- Passes the turn of a pipette's volume wheel to its screw, which moves up and down meanwhile.
- Heights from the underside of a fixed bridge of glass-filled plastic.
- Bridge: bore 10.7 mm, 2 mm thick; above it a ring chamber, 12.6 mm in bore, up to 4.1 mm. A 10 × 1.5 mm O-ring in the chamber must brake the hub. The bridge is lowered over the hub at assembly.
- Drive sleeve, pushed on afterwards from above: lower face at 4.2 mm; socket 9.92 mm in bore with two flats 9 mm apart, 4.5 mm deep, with a 0.25 mm snap groove at 7.7 mm. The hub must keep the sleeve from being pulled off the bridge.
- Screw: brass hexagon, 7 mm across flats. At its lowest its top is at 3.3 mm, the last 0.7 mm chamfered.
- Free room under the bridge: 14.8 mm across, 1.3 mm deep.
- Torque 0.3 N·m; 5 to 40 °C; 50,000 a year.

The hub slides on brass and turns in glass-filled plastic, so I mould it in acetal, which runs on both with little friction.

A flange, 12.2 mm across and 1.1 mm thick, turns 0.1 mm under the bridge and keeps the drive from being pulled out. Above it the hub runs in the bridge's bore at 10.6 mm. A 10.06 mm journal then squeezes the O-ring's 1.5 mm cord into 1.27 mm.

The plug for the sleeve is 10 mm across, a press of 0.04 mm on the radius. Its snap bead measures 10.5 mm, so the bridge's 10.7 mm bore still passes over it. Two flats drive the sleeve; each is 4.36 mm wide and bears on one half, hardest at the edge. The two forces thus lie 2/3 × 4.36 = 2.9 mm apart, and 0.3 N·m puts about 300/2.9 = 103 N on each flat. On 2.18 × 4.5 mm that is 10.5 MPa on average and 21 MPa at the edge, well under acetal's yield of some 60 MPa.

The hexagon hole runs through all 9.9 mm. It is 7.08 mm across flats at the bottom and widens upward by its draft. The close end is thus at the flange, where the screw is engaged at every setting, by at least 3.7 mm of full hexagon.

CAD program (CadQuery, mm):

```python
"""Drive hub. Turns the volume screw by its hexagon; its flange keeps the drive under the bridge.

The bridge's underside lies at Z = 78.5.
"""

import math

import cadquery as cq

DRAFT = 0.6
RING = 0.25
PLATE = 2
BRIDGE_Z = 78.5
GLAND_H = 2.1
HEX = 7
GEAR_Z = BRIDGE_Z + PLATE + GLAND_H + 0.1
JOURNAL_R = 5
HUB_FLATS = 9
HUB_Z, HUB_TOP, BEARING_R = BRIDGE_Z - 1.2, GEAR_Z + 4.5, 5.3  # the bridge's bore passes over the hub's bead


def pin(radius, start, end, taper=0):
    """An upright round pin that narrows from one height to another."""
    return cq.Workplane("XY", origin=(0, 0, start)).circle(radius).extrude(end - start, taper=taper)


def hub_plug(radius):
    """The hub's upper end: two flats drive, a bead holds."""
    z = HUB_TOP - 1
    profile = [
        (0, GEAR_Z),
        (radius, GEAR_Z),
        (radius, z - 0.6),
        (radius + RING, z - 0.2),
        (radius + RING, z + 0.2),
        (radius, z + 0.6),
        (radius, HUB_TOP),
        (0, HUB_TOP),
    ]
    flats = cq.Workplane("XY", origin=(0, 0, GEAR_Z)).box(20, HUB_FLATS, 20)
    return cq.Workplane("XZ").polyline(profile).close().revolve(360, (0, 0, 0), (0, 1, 0)).intersect(flats)


# The hexagon widens towards the top
hub_h = HUB_TOP - HUB_Z
hex_flats = HEX + 0.08
top_flats = hex_flats + 2 * hub_h * math.tan(math.radians(DRAFT))
hexagon = (
    cq.Workplane("XY", origin=(0, 0, HUB_Z))
    .polygon(6, hex_flats / math.cos(math.pi / 6))
    .workplane(offset=hub_h)
    .polygon(6, top_flats / math.cos(math.pi / 6))
    .loft(ruled=True)
)

result = (
    pin(BEARING_R + 0.8, HUB_Z, BRIDGE_Z - 0.1)
    .union(pin(BEARING_R, BRIDGE_Z - 0.1, BRIDGE_Z + PLATE, DRAFT))
    .union(pin(JOURNAL_R + 0.03, BRIDGE_Z + PLATE, GEAR_Z, DRAFT))
    .union(hub_plug(JOURNAL_R))
    .cut(hexagon)
)
```
